- What it does: encloses the encoder and wiring behind a servo motor and carries two cable receptacles.
- Datum: front end, z rearward. The cap's gasket lies at z = 45.
- Motor bell in front and cap behind: both 40 mm square, with eight-sided spigots 32.1 mm across flats and 39.6 mm across the cut corners. They enter 1.6 and 1.1 mm.
- Four 4-40 screws on a 33 mm square run from cap to bell and clamp with about 3.5 kN in all.
- Receptacles: on two adjacent sides, centres at z = 30.4. Flanges 28.6 mm square, M2.5 screws on a 23 mm square, barrels 20.6 mm across and 8.4 mm long.
- Encoder: on the axis, up to z = 20, within 32 mm across the flats; its plugs reach z = 22, and lie 3.6 to 7.3 mm from the axis toward the feedback port, within 10 mm either way across that.
- Gaskets insulate both ends, so it needs its own point for an M3 earth screw, 6 mm long, reached from the rear.
- Light splashes. Outside limit: 45 mm square.
- 1,200 a year.

A square tube with screw passages in its corners is an extruder's shape, and milling it from solid would waste most of the block. I use 6063-T6, sawn and faced to 45 mm.

The outside is 40 mm square and the cavity 32.5 mm, which gives the spigots 0.2 mm a side. The 3.75 mm wall is thick enough to take the M2.5 receptacle threads directly, one and a half diameters deep. Corner bosses of 3.2 mm radius surround the 3.4 mm screw holes; the spigots' cut corners clear them by 0.3 mm.

The ports are 21 mm, for barrels of 20.6 mm. At z = 30.4 the flanges end just inside the rear edge, which leaves the front for the encoder.

The earth point is a rib on the wall opposite one port. The die forms it along the whole length, and it is cut back to z = 20.5 to 30.5, with an M3 hole from the rear.

The model, in CadQuery:

```python
"""Connector housing. Front end on z = 0; the power port looks along +y, the feedback port along +x."""

import cadquery as cq

FRAME = 40
BELL_THICK = 9
BODY_LENGTH = 69.5
HOUSING_LENGTH, HOUSING_CORNER = 45, 2
GASKET_FITTED = 0.4
LEAD_IN = 0.3
BODY_FRONT_X = -BELL_THICK
BODY_REAR_X = BODY_FRONT_X - BODY_LENGTH
BELL_REAR_X = BODY_REAR_X - BELL_THICK
HOUSING_X = BELL_REAR_X - GASKET_FITTED
BOLT_SQUARE = 33
CAVITY, SCREW_BOSS_R, BOSS_BLEND = 32.5, 3.2, 0.4
CAP_HOLE = 3.4
EARTH_RIB_AT, EARTH_RIB_FROM, EARTH_RIB_TO = 13.2, 20.5, 30.5  # carries the housing's own earth screw
PORT_X, PORT_D = -118.3, 21
PORT_AT = HOUSING_X - PORT_X
PORT_THREAD = 2.5
FLANGE_SQUARE = 23
EARTH_THREAD = 3
EARTH_DRILLED = 7.4


def bolt_cylinders(radius):
    """Full-length cylinders on the bolt square."""
    return cq.Workplane("XY").rarray(BOLT_SQUARE, BOLT_SQUARE, 2, 2).circle(radius).extrude(HOUSING_LENGTH)


cavity = (
    cq.Workplane("XY")
    .rect(CAVITY, CAVITY)
    .extrude(HOUSING_LENGTH)
    .cut(bolt_cylinders(SCREW_BOSS_R))
    .edges("|Z")
    .fillet(BOSS_BLEND)
)

earth_rib = (
    cq.Workplane("XY", origin=(0, 0, EARTH_RIB_FROM))
    .moveTo(-SCREW_BOSS_R, -CAVITY / 2)
    .lineTo(-SCREW_BOSS_R, -EARTH_RIB_AT)
    .threePointArc((0, SCREW_BOSS_R - EARTH_RIB_AT), (SCREW_BOSS_R, -EARTH_RIB_AT))
    .lineTo(SCREW_BOSS_R, -CAVITY / 2)
    .close()
    .extrude(EARTH_RIB_TO - EARTH_RIB_FROM)
)

earth_hole = (
    cq.Workplane("XY", origin=(0, -EARTH_RIB_AT, EARTH_RIB_TO))
    .circle(EARTH_THREAD / 2)
    .extrude(-EARTH_DRILLED)
)

housing = (
    cq.Workplane("XY")
    .rect(FRAME, FRAME)
    .extrude(HOUSING_LENGTH)
    .edges("|Z")
    .fillet(HOUSING_CORNER)
    .cut(cavity)
    .cut(bolt_cylinders(CAP_HOLE / 2))
    .union(earth_rib)
    .cut(earth_hole)
)

for side, x, y in ((">Y", 0, 1), (">X", 1, 0)):
    port = (
        cq.Workplane(cq.Plane(origin=(x * FRAME / 2, y * FRAME / 2, PORT_AT), xDir=(0, 0, 1), normal=(x, y, 0)))
        .circle(PORT_D / 2)
        .rarray(FLANGE_SQUARE, FLANGE_SQUARE, 2, 2)
        .circle(PORT_THREAD / 2)
        .extrude(-(FRAME - CAVITY) / 2)
    )
    housing = (
        housing.cut(port)
        .faces(side)
        .edges("%CIRCLE")
        .edges(cq.selectors.RadiusNthSelector(-1))
        .chamfer(LEAD_IN)
    )

result = housing
```
